Needed at 100,000 a year, this wheel drives the toothed belt on which a window robot climbs wet glass. The belt is 18 mm wide and 2.73 mm thick over its land, must measure 31 mm over the wheel, and has two rows of teeth at 5 mm pitch, 1.2 mm high, with a 2.5 mm gap between the rows; its pitch line lies 0.75 mm outside the land. From the wheel's middle, frame walls stand at ±10.1 mm at the axle's height and lean in by 0.6° towards the top, and a 3.97 mm shaft with a flat 1.5 mm from its axis passes through; a steel hexagon hub, 7.5 mm across flats and 9 mm long, brings in up to 0.6 N m from the +9.8 mm end at 55 rpm.

The belt settles the size: 15.5 - 2.73 gives a land radius of 12.77 mm, and the pitch line's circumference holds 17 teeth. I make the rim 25.5 mm across.

Acetal runs wet without lubrication and moulds to tooth accuracy. The mould parts in the middle of a plain 2 mm guide ring. The ring runs in the gap between the belt's rows with 0.25 mm a side, so the belt can't walk off. The grooves are 0.1 mm deeper than the teeth, and the belt bears on its land.

Both faces are cored to a 2 mm web, which keeps the sections even. The hexagon's pocket is 0.08 mm under size over its innermost 3 mm, and opens by draft towards the mouth. The boss round it is 12.5 mm across, about 2 mm beyond the hexagon's corners. The hubs end at ±9.8 mm, 0.3 mm from the walls at the axle's height and 0.2 mm at the top of the larger hub.

CAD program (build123d, mm):

```python
"""Drive wheel."""

from math import radians, tan
from build123d import *

DRAFT = 0.6
LEAD_IN = 0.3
SIDES = (-1, 1)
BELT_W = 18
WHEEL_TEETH = 17
WHEEL_R = 12.75
BELT_TOOTH = 1.2
GUIDE_W = 2
HUB_HALF = 9.8
WHEEL_HUB_AF, WHEEL_HUB_L = 7.5, 9
SHAFT_D = 3.97
SHAFT_FLAT = 1.5


def outline(*corners):
    """A sketch through corners (x, y) or (x, y, radius)."""
    with BuildSketch() as sketch:
        with BuildLine():
            Polyline(*[c[:2] for c in corners], close=True)
        make_face()
        for x, y, r in [c for c in corners if len(c) == 3 and c[2]]:
            fillet(sketch.vertices().sort_by_distance((x, y, 0))[0], r)
    return sketch.sketch


def prism(sketch, z0, z1, draft=DRAFT, mode=Mode.ADD, plane=Plane.XY):
    """Extrudes a sketch from z0 to z1; it narrows on the way by the draft."""
    solid = extrude(sketch, amount=abs(z1 - z0), dir=(0, 0, 1), mode=Mode.PRIVATE)
    if draft:
        solid = Part([one.draft(one.faces().filter_by(Plane.XY, reverse=True), Plane.XY, draft) for one in solid.solids()])
    add(plane.offset(z0) * (solid if z1 > z0 else solid.mirror(Plane.XY)), mode=mode)


def boss(d, z0, z1, draft=DRAFT, mode=Mode.ADD):
    """A round boss that is d across at z0, and narrows toward z1 by the draft."""
    tip = d / 2 - abs(z1 - z0) * tan(radians(draft))
    with Locations((0, 0, (z0 + z1) / 2)):
        if draft:
            Cone(*((d / 2, tip) if z1 > z0 else (tip, d / 2)), abs(z1 - z0), mode=mode)
        else:
            Cylinder(d / 2, abs(z1 - z0), mode=mode)


def bore(d, z0, z1, draft=0, lead=LEAD_IN):
    """A hole from its mouth at z0 to z1, with a lead-in."""
    boss(d, z0, z1, draft, Mode.SUBTRACT)
    if lead:
        boss(d + 2 * lead, z0, z0 + (lead + 0.1) * (1 if z1 > z0 else -1), 45, Mode.SUBTRACT)


def turned(*profile, mode=Mode.ADD):
    """Revolves a profile of (radius, z) about z."""
    add(revolve(Plane.XZ * outline(*profile), Axis.Z, mode=Mode.PRIVATE), mode=mode)


def cored(inner, outer, z0, z1):
    """Cores a wheel's face out between hub and rim, from z0 down to its web at z1."""
    lean = abs(z1 - z0) * tan(radians(1.5))
    turned((inner, z0), (outer, z0), (outer - lean, z1, 0.4), (inner + lean, z1, 0.4), mode=Mode.SUBTRACT)


def shaft_section(more):
    """The drive shaft, whose flat looks along +y."""
    with BuildSketch() as section:
        Circle(SHAFT_D / 2 + more)
        with Locations((0, SHAFT_FLAT + max(more, 0) + 1)):
            Rectangle(SHAFT_D, 2, mode=Mode.SUBTRACT)
    return section.sketch


def toothed_wheel(*hubs):
    """T5 grooves on both sides of a plain guide ring, which runs between the belt's two rows of teeth."""
    with BuildPart() as wheel:
        for s, hub in zip(SIDES, hubs):
            boss(2 * WHEEL_R, 0, s * BELT_W / 2)
            with PolarLocations(0, WHEEL_TEETH):
                prism(outline((WHEEL_R - BELT_TOOTH - 0.2, -1), (WHEEL_R + 0.2, -1.6), (WHEEL_R + 0.2, 1.6), (WHEEL_R - BELT_TOOTH - 0.2, 1)), s * BELT_W / 2, s * GUIDE_W / 2, DRAFT, Mode.SUBTRACT)
            cored(hub / 2, WHEEL_R - 3, s * BELT_W / 2, s * 1)
            boss(hub, s * BELT_W / 2, s * HUB_HALF, 1.5)
    return wheel.part


def hexagon(across):
    with BuildSketch() as section:
        RegularPolygon(across / 2, 6, major_radius=False)
    return section.sketch


with BuildPart() as wheel:
    add(toothed_wheel(8, WHEEL_HUB_AF + 5))
    prism(shaft_section(-0.03), -HUB_HALF, HUB_HALF, 0, Mode.SUBTRACT)
    bore(SHAFT_D + 0.6, -HUB_HALF, 1.9 - HUB_HALF, 1, 0)
    boss(SHAFT_D + 0.5, 1.9 - HUB_HALF, 2.7 - HUB_HALF, 45, Mode.SUBTRACT)
    prism(hexagon(WHEEL_HUB_AF - 0.08), HUB_HALF - WHEEL_HUB_L + 3, HUB_HALF - WHEEL_HUB_L, 0, Mode.SUBTRACT)  # the hub's seat
    prism(hexagon(WHEEL_HUB_AF - 0.08), HUB_HALF - WHEEL_HUB_L + 3, HUB_HALF, -DRAFT, Mode.SUBTRACT)
    prism(hexagon(WHEEL_HUB_AF + 2 * LEAD_IN), HUB_HALF, HUB_HALF - LEAD_IN - 0.1, 45, Mode.SUBTRACT)

result = wheel.part
```
